- Closes one side's gearbox and carries that side's two swing arms; 200,000 a year.
- Datum: x from the middle of the gear row, y up, z outward from the car's middle plane. The gearbox tray's rim is at z 24.5. It has pilot holes for 2.3 mm tapping screws at (±26.4, ±11.4), and 2.3 mm peg holes at (±14, -12).
- Arm journals at x ±52.8: 14 mm at z 45.7, tapering half a degree a side to their end at z 33. Each wears a 22.7 mm toothed sleeve, z 29.6 to 36.6, with two opposite lugs in line with the arm (radius 8.8 to 10.1, 43° wide) up to z 39.6.
- Arms point away from the cover's middle, swing from level to 90° down and must stop just past both.
- 2 mm gear pins at x 0, ±17.6, ±35.2, ending at z 31, and at (9.6, 11.5), ending at z 28. Gears of 19.2 mm reach z 28.8.
- 2.5 mm shaft ends at x ±66.8, up to z 42.5, each with a 5 mm clip that reaches z 37.3.
- The body closes round it in 42.8 mm openings at z 39.
- Worst landing: 34 N at z 79.5.

One ABS moulding holds every outer bearing, so their spacing comes from a single mould. It draws straight along z.

The landing load acts 40 mm outside the middle of the arm's bearing, a moment of 1.4 N m. I therefore make that bearing long: 12.3 mm, from the housing's face inward. Its bore tapers with the journal and has 0.15 mm of play at the inner end.

Two round housings, 43 mm across, enclose the sleeves and fill the body's openings. Inside each, two stops stand opposite each other. Both lugs strike together, so the stop doesn't push the journal sideways. Contact comes 2° past level and 2° past vertical.

Between the housings a low hump follows the gears. Every pin gets a boss. Walls are 1.3 mm, and the housings' outer floors are 2.2 mm because they carry the arm bearings. Two pegs locate the cover on the tray before four screws hold it.

CAD program (CadQuery, mm):

```python
"""Gear cover."""

import math
import cadquery as cq

DRAFT, LEAST_DRAFT = 1, 0.6
CASE = 1.3  # gearbox
PLAY = 0.2  # running fits; all bearings are plain, and greased in the gearbox and arms
BEARING_PLAY = 0.15  # axles and arm journals
GATE_ROOM = 0.5  # room for the scar of a gate
CASE_ROOT = CASE / 2 + 0.1
CLEAR = 2.6
FULL_DROP = 90
SECOND_PINION, SECOND_WHEEL = (0.6, 9, 0.4), (0.6, 41, -0.4)
SIDE_GEAR = (0.8, 22, 0)
LIFT_PINION, LIFT_WHEEL = (0.5, 12, 0.3), (0.5, 44, -0.3)


def apart(a, b):
    return a[0] * (a[1] + b[1]) / 2


def polar(radius, angle):
    return radius * math.cos(math.radians(angle)), radius * math.sin(math.radians(angle))


SIDE_STEP = apart(SIDE_GEAR, SIDE_GEAR)
PIVOT_X = 3 * SIDE_STEP
CROSS_X = PIVOT_X + apart(LIFT_PINION, LIFT_WHEEL)
REDUCTION_ANGLE = 50
REDUCTION_AT = polar(apart(SECOND_PINION, SECOND_WHEEL), REDUCTION_ANGLE)
IDLER_X = [k * SIDE_STEP for k in (-2, -1, 1, 2)]
FRAME_OUT = 24.5
BLISTER_OUT = 31
HOUSING_OUT = 45.5
HOUSING_D, HOUSING_END, GEAR_POCKET = 43, 2.2, SIDE_GEAR[0] * (SIDE_GEAR[1] + 2) + 1.2
FRAME_HALF = [(40, -14.7), (38.5, 5), (30, 21.5, 3), (20, 24.5, 4)]
BLISTER_NOTCH, BLISTER_ROOT, HOUSING_ROOT = 1.5, 0.8, 0.65  # radii between the gear pockets, and at the roots of their hump and of the housings
SIDE_ROW = (24.8, 28.8)
LIFT_STAGE = (29.6, 36.6)
PIN_D = 2
SIDE_PIN, REDUCTION_PIN, SIDE_PIN_ROOM = (17, 31), (14, 28), 0.6  # ISO 2338 allows these pins 0.5 more
COVER_SCREWS = [(x * 1.5 * SIDE_STEP, y * 11.4) for x in (-1, 1) for y in (-1, 1)]
COVER_PEGS = [(-14, -12), (14, -12)]
CROSS_D = 2.5
CLIP_AT = 36.9
CLIP_T = 0.4
JOURNAL_D = 14
JOURNAL_END = 33
LUG_ANGLE = 43


def outline(corners):
    """A flat face through corners; one with a third number is rounded to that radius."""
    face = cq.Face.makeFromWires(cq.Wire.makePolygon([cq.Vector(x, y, 0) for x, y, *_ in corners], close=True))
    for x, y, *radius in corners:
        if radius:
            corner = min(face.Vertices(), key=lambda v: math.dist(v.toTuple(), (x, y, 0)))
            face = face.fillet2D(radius[0], [corner])
    return face


def sector(inner, outer, start, end):
    middle = (start + end) / 2
    return (
        cq.Workplane()
        .moveTo(*polar(inner, start))
        .lineTo(*polar(outer, start))
        .threePointArc(polar(outer, middle), polar(outer, end))
        .lineTo(*polar(inner, end))
        .threePointArc(polar(inner, middle), polar(inner, start))
        .close()
    )


def pad(plan, z0, z1, draft=DRAFT):
    """The plan extruded from z0 to z1, narrowing by the draft on its way."""
    solid = plan.extrude(abs(z1 - z0), taper=draft)
    return (solid if z1 > z0 else solid.mirror("XY")).translate((0, 0, z0))


def turned(profile, places):
    """A profile of (radius, z) corners revolved about z, at each of the places."""
    solid = cq.Workplane(obj=outline(profile)).revolve(360, (0, 0, 0), (0, 1, 0)).rotate((0, 0, 0), (1, 0, 0), 90).val()
    return cq.Workplane().pushPoints(places).eachpoint(lambda place: solid.moved(place))


def post(d, z0, z1, places, draft=DRAFT):
    """Round bosses or core pins, d across at z0, narrowing by the draft toward z1."""
    return turned([(0, z0), (d / 2, z0), (d / 2 - abs(z1 - z0) * math.tan(math.radians(draft)), z1), (0, z1)], places)


def hole(d, z0, z1, places):
    return post(d, z0, z1, places, 0)


def footed_post(d, z0, z1, places, radius=CASE_ROOT, draft=DRAFT):
    """Round bosses with a radius round their root, on a foot that is sunk into the floor at z0."""
    r, sunk, toe = d / 2, z0 - math.copysign(0.2, z1 - z0), d / 2 + radius + 0.05
    return turned([(0, sunk), (toe, sunk), (toe, z0), (r, z0, radius), (r - abs(z1 - z0) * math.tan(math.radians(draft)), z1), (0, z1)], places)


def led_hole(d, z0, z1, places, lead=0.3, draft=0):
    """Holes from their mouth at z0, with a lead-in chamfer; they are d across at z1, and widen by the draft toward the mouth."""
    way, r = math.copysign(lead, z1 - z0), d / 2 + abs(z1 - z0) * math.tan(math.radians(draft))
    return turned([(0, z0), (r + lead, z0), (r, z0 + way), (d / 2, z1), (0, z1)], places)


def narrowed(d, length):
    """What is left of a journal's diameter after that length of half a degree of draft."""
    return d - 2 * length * math.tan(math.radians(0.5))


PIVOTS = [(-PIVOT_X, 0), (PIVOT_X, 0)]
FRAME_PLAN = outline(FRAME_HALF + [(-x, *rest) for x, *rest in FRAME_HALF[::-1]])


def blister(wall=0):
    """The cover's hump over the row of gears; with wall, the room at that depth inside it."""
    r, notch = GEAR_POCKET / 2 + CASE - wall, BLISTER_NOTCH + wall
    notch_y = math.sqrt((r + notch) ** 2 - (SIDE_STEP / 2) ** 2)  # centres of the notches' arcs
    dx, y = SIDE_STEP / 2 * r / (r + notch), notch_y * r / (r + notch)  # where they meet the discs
    end = 2 * SIDE_STEP
    plan = cq.Workplane().moveTo(end - dx, -y)
    for way in (1, -1):  # along the top, then back along the bottom
        plan = plan.threePointArc((way * (end + r), 0), (way * (end - dx), way * y))
        for x in (SIDE_STEP, 0, -SIDE_STEP):
            plan = plan.threePointArc((way * (x + SIDE_STEP / 2), way * (notch_y - notch)), (way * (x + dx), way * y))
            plan = plan.threePointArc((way * x, way * r), (way * (x - dx), way * y))
        plan = plan.threePointArc((-way * 1.5 * SIDE_STEP, way * (notch_y - notch)), (way * (dx - end), way * y))
    return pad(plan.close(), FRAME_OUT, BLISTER_OUT - wall).faces(">Z").edges().fillet(CASE_ROOT + CASE - wall)


r, floor, boss = HOUSING_D / 2, HOUSING_OUT - HOUSING_END, SIDE_ROW[1] + PLAY
row, bearing, shaft_boss = [(x, 0) for x in IDLER_X + [0]], JOURNAL_END + PLAY, CLIP_AT + CLIP_T + 0.3
side_floor, reduction_floor, bore = SIDE_PIN[1] + SIDE_PIN_ROOM, REDUCTION_PIN[1] + SIDE_PIN_ROOM, narrowed(JOURNAL_D, HOUSING_OUT - JOURNAL_END) + BEARING_PLAY
inner = [(x, 0) for x in (-SIDE_STEP, 0, SIDE_STEP)]  # the pins between the housings


def housings(r):
    return turned([(0, FRAME_OUT), (r, FRAME_OUT), (r - 0.2, HOUSING_OUT, 2.5), (0, HOUSING_OUT)], PIVOTS)


def at_housing_root(edge):
    """Whether the edge runs round a housing's skin, where that meets the plate and the hump."""
    return all(
        abs(math.hypot(abs(p.x) - PIVOT_X, p.y) - r) < 0.2 and FRAME_OUT + 1 < p.z < BLISTER_OUT + 0.1
        for p in edge.positions([0, 0.5, 1])
    )


cover = (
    cq.Workplane(origin=(0, 0, FRAME_OUT))
    .rect(4 * PIVOT_X, 2 * HOUSING_D)
    .extrude(CASE)
    .union(blister())
    .edges(cq.selectors.BoxSelector((-PIVOT_X, -20, FRAME_OUT + CASE - 0.1), (PIVOT_X, 20, FRAME_OUT + CASE + 0.1)))
    .fillet(BLISTER_ROOT)
    .union(housings(r - 0.03))  # their root radius runs out just inside the housings' skin
    .edges()
    .filter(at_housing_root)
    .fillet(HOUSING_ROOT)
    .intersect(pad(cq.Workplane(obj=FRAME_PLAN), FRAME_OUT, HOUSING_OUT))
    .union(housings(r))
    .union(footed_post(4.4, BLISTER_OUT, side_floor + 1, inner, 0.5))
    .union(footed_post(4.6, FRAME_OUT + CASE, reduction_floor + 1, [REDUCTION_AT], 0.5))
)
tie = pad(cq.Workplane().moveTo(2.4, 0).rect(2, 3), FRAME_OUT + CASE, reduction_floor)  # it ties that boss to the hump
cover = (
    cover.union(tie.rotate((0, 0, 0), (0, 0, 1), -REDUCTION_ANGLE).translate((*REDUCTION_AT, 0)))
    .cut(blister(CASE))
    .cut(turned([(0, FRAME_OUT), (r - CASE, FRAME_OUT), (r - CASE - 0.2, floor, 1), (0, floor)], PIVOTS))
    .union(footed_post(4.4, BLISTER_OUT - CASE, boss, inner, 0.5))
    .union(post(2.2, FRAME_OUT + 1, FRAME_OUT - 2.5, COVER_PEGS, 0))
)
for way in (-1, 1):
    pivot, cross = [(way * PIVOT_X, 0)], [(way * CROSS_X, 0)]
    rib = cq.Workplane().moveTo(way * (2 * SIDE_STEP - 2), 0).rect(2.4, 2)
    cover = (
        cover.union(post(4.4, floor + 0.5, boss, [(way * 2 * SIDE_STEP, 0)], 0.5))
        .union(pad(rib, floor + 0.5, BLISTER_OUT - CASE, 0.5))
        .union(footed_post(JOURNAL_D + 2.9, floor, bearing, pivot))
        .union(footed_post(CROSS_D + 3, floor, shaft_boss, cross))
    )
    for angle in (LUG_ANGLE + 2, -FULL_DROP - LUG_ANGLE - 2):  # stops for the sleeve's lugs
        middle = 90 + way * (90 + angle)
        stop = pad(sector(8, 10.3, middle - LUG_ANGLE / 2, middle + LUG_ANGLE / 2), floor, LIFT_STAGE[1] + 0.5, LEAST_DRAFT)
        cover = cover.union(stop.translate((way * PIVOT_X, 0, 0)))
    cover = cover.cut(led_hole(bore, HOUSING_OUT, bearing, pivot, draft=LEAST_DRAFT))
    cover = cover.cut(led_hole(CROSS_D + 0.1, shaft_boss, HOUSING_OUT - CASE, cross, draft=LEAST_DRAFT))
cover = (
    cover.cut(led_hole(PIN_D + 0.05, boss, side_floor, row))
    .cut(led_hole(PIN_D + 0.05, FRAME_OUT, reduction_floor, [REDUCTION_AT]))
    .cut(hole(CLEAR, FRAME_OUT, FRAME_OUT + CASE, COVER_SCREWS))
    .cut(hole(4.6, FRAME_OUT, FRAME_OUT + GATE_ROOM - PLAY, [REDUCTION_AT]))
)

result = cover
```
